- Covers engine, battery and controls of a walk-behind screed; one person lifts its tail by a handle.
- Datum: heights from the ground, lengths from the wheel axle, on the centreline.
- Frame below: 644 mm wide, top at 936 mm, ending 1,130 mm behind the axle.
- Flat side panels, 647 mm apart inside, are cut to follow its long edges.
- A fixed post comes out at the front: top at 840 mm, 322 to 378 mm ahead. Its cross bolt reaches 56 mm from the middle, at 390 mm ahead and 735 mm up. The hood is lowered over it.
- Fuel cap, 72 mm across, 800 mm behind. Round lid centred 865 mm behind: two M5 screws 330 mm apart across, and its ring's four on a 380 mm circle at 45 degrees.
- Handle: M6 screws 100 mm apart, 1,083 mm behind.
- Front work lamp: M6 screws 32 mm apart; 5 mm lead 45 mm behind them.
- Height limit 1,000 mm.
- 200 a year.

One 1 mm DC01 sheet forms top, slope and nose, and weighs about 9 kg, which suits a hood lifted by hand. It is laser-cut and bent, as a press tool would not suit 200 a year.

The top lies at 960 mm, 24 mm over the frame. It runs to 145 mm ahead of the axle, slopes down to 762 mm at 385 mm ahead, and drops to 548 mm. Both long edges are bent down at 45 degrees by 20 mm. This stiffens them and moves the weld to the side panels off the top. The bevels are mitred at the cross bends, with a relief where bends meet.

The hood comes down over the post, so its slot is open at the bottom. It runs up the whole nose and 135 mm up the slope. At 116 mm wide it clears the bolt by 2 mm.

A 300 mm opening under the lid gives room to fill the tank. The lid's and ring's screws get 6.4 mm holes for pressed-in nuts, since 1 mm sheet holds no thread.

The tail is bent down by 20 mm between the bevels, as a flat edge would be too weak for the handle. The whole hood weighs about 19 kg and puts about 80 N on the handle; without the flange, the strip behind the opening, 113 mm wide and 609 mm long between the bevels, would see about 540 MPa as a beam, and DC01 yields at 280 MPa at most. The flange brings this to about 85 MPa. Its outer face lies 1,128 mm behind the axle, 2 mm clear of the frame's rear wall; its lower edge stays 4 mm over the frame.

The part in CadQuery (millimetres):

```python
"""Hood top. Its origin lies where top and slope meet, 145 mm ahead of the axle and 960 mm over the ground; y runs to the rear and z up."""

import math
import cadquery as cq

X, Z = cq.Vector(1, 0, 0), cq.Vector(0, 0, 1)
CLEAR = {3: 3.4, 4: 4.5, 5: 5.5, 6: 6.6, 8: 9, 10: 11, 12: 13.5, 16: 16.5}  # clearance holes
FRAME_X = 322  # outer faces
TAIL_Y = 1130
HOOD_T, HOOD_R, HOOD_BEVEL, RIVET_HEAD = 1, 4, 20, 1.5
HOOD_X = FRAME_X + RIVET_HEAD  # inner faces
HOOD_TOP = 960
HOOD_BROW = -145
HOOD_CREASE = (-385, 762)
HOOD_CHIN = 548
HOOD_TAIL = (TAIL_Y - 2, 940)  # lower edge of the tail's flange, clear of the frame's rear wall and top
SLOT_W, SLOT_RISE = 116, 135  # round the boom post, and up the slope
LID_Y = 865
LID_D = 358
LID_HOLE = 300
LID_SCREW_R = 165
RING_W = 20
RING_R = LID_D / 2 + 1 + RING_W / 2
HANDLE_Y, HANDLE_PITCH, LAMP_RISE = 1083, 100, 180
LAMP_SCREWS = [(-16, 0), (16, 0)]  # two, so that the lamp cannot turn
LAMP_WAY = (0, LAMP_RISE + 45)  # its lead's hole, on the slope
SLOPE = math.degrees(math.atan2(HOOD_TOP - HOOD_CREASE[1], HOOD_BROW - HOOD_CREASE[0]))
CLINCH_HOLE = 6.4
GROMMET_HOLE = 8


def outline(plane, corners):
    """A closed wire on a workplane through corners (u, v) or (u, v, radius), the first of them sharp."""
    shape = plane.moveTo(*corners[0])
    for before, (u, v, *radius), after in zip(corners, corners[1:], corners[2:] + corners[:1]):
        if not radius:
            shape = shape.lineTo(u, v)
            continue
        corner = cq.Vector(u, v)
        back = (cq.Vector(*before[:2]) - corner).normalized()
        ahead = (cq.Vector(*after[:2]) - corner).normalized()
        half = back.getAngle(ahead) / 2
        reach = radius[0] / math.tan(half)
        start, end = corner + back * reach, corner + ahead * reach
        middle = corner + (back + ahead).normalized() * (radius[0] / math.sin(half) - radius[0])
        shape = shape.lineTo(start.x, start.y).threePointArc((middle.x, middle.y), (end.x, end.y))
    return shape.close()


def beside(line, distance):
    """The corners of a line moved to its left by distance."""
    ways = [(cq.Vector(*b) - cq.Vector(*a)).normalized() for a, b in zip(line, line[1:])]
    moved = []
    for point, before, after in zip(line, ways[:1] + ways, ways + ways[-1:]):
        shift = Z.cross(before + after) * (distance / (1 + before.dot(after)))
        moved.append((point[0] + shift.x, point[1] + shift.y))
    return moved


def bent(line, thickness, radius):
    """The corners of the section of a bent sheet that lies to the left of line, with that inner radius."""
    left = [(b[0] - a[0]) * (c[1] - b[1]) > (b[1] - a[1]) * (c[0] - b[0]) for a, b, c in zip(line, line[1:], line[2:])]
    other = beside(line, thickness)
    near = [line[0], *[(*p, radius + thickness * turn) for p, turn in zip(line[1:], left)], line[-1]]
    far = [other[0], *[(*p, radius + thickness * (not turn)) for p, turn in zip(other[1:], left)], other[-1]]
    return near + far[::-1]


def ring(diameter, count, start=0):
    """Points on a bolt circle."""
    return [(diameter / 2 * math.cos(a), diameter / 2 * math.sin(a)) for a in (math.radians(start + 360 * k / count) for k in range(count))]


HOOD_ORIGIN = (HOOD_BROW, HOOD_TOP)
HOOD_LINE = [(TAIL_Y, HOOD_TOP), HOOD_ORIGIN, HOOD_CREASE, (HOOD_CREASE[0], HOOD_CHIN)]
HOOD_TURNS = [0, SLOPE, 90 - SLOPE, 0]  # at each corner of that line
HOOD_EDGE = HOOD_X + HOOD_T - HOOD_BEVEL  # where the bevel leaves the top
HOOD_FLAT = HOOD_EDGE - (HOOD_R + HOOD_T) * math.tan(math.pi / 8)
LID_SCREWS, RING_SCREWS = ring(2 * LID_SCREW_R, 2), ring(2 * RING_R, 4, 45)


def hood_bevel(k):
    """The 45 degree flange along the left edge of the hood's k-th panel, mitred where it meets the next."""
    start, end = (cq.Vector(0, y - HOOD_BROW, z - HOOD_TOP) for y, z in HOOD_LINE[k:k + 2])
    way, length, reach = (end - start).normalized(), (end - start).Length, HOOD_BEVEL * math.sqrt(2)
    mitres = [math.tan(math.radians(turn) / 2) for turn in HOOD_TURNS[k:k + 2]]
    root, tip = ([mitres[0] * depth, length - mitres[1] * depth] for depth in (HOOD_R + 2 * HOOD_T, HOOD_BEVEL + 2 * HOOD_T))
    if k == 0:
        root[0] = TAIL_Y - HOOD_TAIL[0] + HOOD_R + 2 * HOOD_T  # leaves a relief beside the tail's flange
    across = (X + X.cross(way)).normalized()
    section = bent([(HOOD_X + HOOD_T, -HOOD_BEVEL), (HOOD_EDGE, 0), (HOOD_FLAT - 5, 0)], HOOD_T, HOOD_R)
    flange = outline(cq.Workplane(cq.Plane(start, X, way)), section).extrude(length)
    blank = (
        cq.Workplane(cq.Plane(start + X * HOOD_EDGE, way, way.cross(across)))
        .polyline([(root[0], -10), (root[1], -10), (root[1], HOOD_R), (tip[1], reach + 1), (tip[0], reach + 1), (root[0], HOOD_R)])
        .close()
        .extrude(10, both=True)
    )
    return flange.intersect(blank)


side = cq.Workplane("YZ", origin=(0, -HOOD_BROW, -HOOD_TOP))
hood = outline(
    side, bent([HOOD_TAIL, (HOOD_TAIL[0], HOOD_TOP), *HOOD_LINE[1:]], HOOD_T, HOOD_R)  # the tail's flange stiffens it for the handle
).extrude(HOOD_FLAT - 2 * HOOD_T, both=True)  # leaves a relief where the bends cross
for k in range(3):
    flange = hood_bevel(k)
    hood = hood.union(flange).union(flange.mirror("YZ"))

slope = cq.Workplane("XY", origin=(0, HOOD_CREASE[0] - HOOD_BROW, HOOD_CREASE[1] - HOOD_TOP)).transformed(rotate=(SLOPE, 0, 0))
slot = outline(
    slope,
    [
        (-SLOT_W / 2, SLOT_RISE - 600),
        (SLOT_W / 2, SLOT_RISE - 600),
        (SLOT_W / 2, SLOT_RISE, SLOT_W / 2 - 4),
        (-SLOT_W / 2, SLOT_RISE, SLOT_W / 2 - 4),
    ],
).extrude(-200)
lamp_holes = (
    slope.pushPoints([(x, LAMP_RISE + y) for x, y in LAMP_SCREWS])
    .circle(CLEAR[6] / 2)
    .pushPoints([LAMP_WAY])
    .circle(GROMMET_HOLE / 2)
    .extrude(-200)
)
lid_holes = (
    cq.Workplane("XY", origin=(0, LID_Y - HOOD_BROW, 0))
    .circle(LID_HOLE / 2)
    .pushPoints(LID_SCREWS + RING_SCREWS)
    .circle(CLINCH_HOLE / 2)
    .extrude(-2 * HOOD_T)
)
handle_holes = (
    cq.Workplane("XY")
    .pushPoints([(s * HANDLE_PITCH / 2, HANDLE_Y - HOOD_BROW) for s in (-1, 1)])
    .circle(CLEAR[6] / 2)
    .extrude(-2 * HOOD_T)
)

result = hood.cut(slot).cut(lamp_holes).cut(lid_holes).cut(handle_holes)
```
